A water cannon's outlet nods 12 degrees each way on a hard anodised 76 mm ball, whose own trunnions take the water's thrust, and a sliding seat behind the ball must seal it and hold the nozzle's angle. Measured back from the ball's centre, the aluminium housing's bore is 81.5 mm down to 24 mm and 72 mm beyond, a fixed ring in front ends at 12 mm, and a spring pack pushes forward with 1,000 N on the seat's back at 33 mm, round a 58 mm waterway. The dry nozzle weighs on the joint with 7 N m, a hand pushing with 100 N at 275 mm must still move it at 8 bar, pressure can reach 12 bar, and 25 seats a year are needed.

The seat does two jobs, sealing and braking, and water pressure must not spoil the second. If it pressed the seat on hard, nobody could move the nozzle.

So the seat has two O-rings of nearly equal size: a 66 x 3.5 mm ring on the ball, and a 68 x 2 mm ring in the 72 mm bore. Pressure acts only on the difference and adds about 350 N at 8 bar. With the pack's full 1,000 N, the joint would hold 14 N m dry and move at 22 N m under pressure, a push of 80 N. But that is friction alone. Raising the nozzle adds its 7 N m, which makes 29 N m or 105 N, 5 N more than the hand has. So the seat's back lies at 32.55 mm and not at 33. The pack's springs are squeezed by 2.2 mm at 1,000 N and lose about 450 N for each millimetre, so the 0.45 mm eases them to 800 N, with pack and housing as they are. At 1.4 N m for each 100 N, I expect raising to take 26.2 N m or 95 N, and the joint to hold 11 N m dry, against the nozzle's 7; both are to be tested.

Acetal slides evenly on the ball and doesn't swell much in water. Its face follows the ball's 38 mm radius on both sides of the O-ring's groove.

The nose is 81 mm across and stops 1 mm short of the housing's step, so the springs and not the step press the seat on the ball. In front, 0.6 mm is left to the fixed ring, so the springs can follow as the face wears. At the end of that way they still push with 530 N, and the joint holds 7.4 N m, barely more than the nozzle's weight; a nozzle that begins to sink needs a new seat. It is turned from rod.

The tail is 71.5 mm across. At 71.84 mm it would have 0.16 mm of play in the 72 mm bore, and acetal outgrows aluminium by that in 25 degrees of warming, even before it takes up any water. Near a fire it would bind and take part of the springs' push. Tail and nose each have 0.5 mm of play, which lasts for about 70 degrees when dry. The floor of the tail's O-ring groove is 68.8 mm across, and the O-ring easily bridges the 0.25 mm gap at 12 bar.

The part in FreeCAD (millimetres):

```python
"""Ball seat, drawn about the ball's centre with Z forward along the jet, so places behind the centre are negative. It floats in the housing, and a spring pack presses it on the ball with 800 N; its two O-rings are nearly of a size, so 8 bar add only 350 N.
By reckoning, its friction then holds 11 N m dry, against the nozzle's 7, and takes 19 N m at 8 bar, or 26 when the nozzle is raised."""

import math
import FreeCAD as App
import Part
from FreeCAD import Vector

PILOT_D = 81.5
SEAT_D = 72
BALL_D = 76


def line(*corners):
    """Edges through corners (radius, z)."""
    return Part.makePolygon([Vector(r, 0, z) for r, z in corners]).Edges


def arc(*spots):
    """An arc through three spots (radius, z)."""
    return Part.Arc(*[Vector(r, 0, z) for r, z in spots]).toShape()


RING_GROOVES = {2: (2.7, 1.6), 3.5: (4.8, 2.9)}  # width and depth, by the O-ring's cord


def groove(r, z, cord=3.5):
    """For an O-ring in a bore of that radius."""
    wide, deep = RING_GROOVES[cord]
    return [(r - 0.03, z - wide / 2), (r - deep, z - wide / 2), (r - deep, z + wide / 2), (r - 0.03, z + wide / 2)]


PILOT_FLOOR = -24
SEAT_FROM = -32.55  # at -33 the pack would push with 1,000 N
SEAT_TO = -12.6


def on_ball(z):
    return math.sqrt((BALL_D / 2) ** 2 - z**2), z


BALL_GROOVE = (-19.6, -14.6, 73)
TAIL_RING = -29
SEAT_LIP = -24.5

(back, front, floor), nose, step = BALL_GROOVE, PILOT_D / 2 - 0.25, PILOT_FLOOR + 1
tail = [(r - 0.22 * (r > SEAT_D / 2 - 1), z) for r, z in groove(SEAT_D / 2, TAIL_RING, 2)]  # 0.25 clear of the bore all round, so that warm acetal doesn't bind
tail_r = tail[0][0]
lip_r = on_ball(SEAT_LIP)[0]

edges = line(on_ball(SEAT_LIP), (lip_r, SEAT_FROM),
             (tail_r - 0.8, SEAT_FROM), (tail_r, SEAT_FROM + 0.8),
             *tail, (tail_r, step),
             (nose - 0.5, step), (nose, step + 0.5),
             (nose, SEAT_TO), on_ball(SEAT_TO))
edges.append(arc(on_ball(SEAT_TO), on_ball(SEAT_TO - 1), on_ball(front)))
edges += line(on_ball(front), (floor / 2, front), (floor / 2, back), on_ball(back))
edges.append(arc(on_ball(back), on_ball(back - 2), on_ball(SEAT_LIP)))

seat = Part.Face(Part.Wire(edges)).revolve(Vector(0, 0, 0), Vector(0, 0, 1), 360)

result = seat
Part.show(result)
```
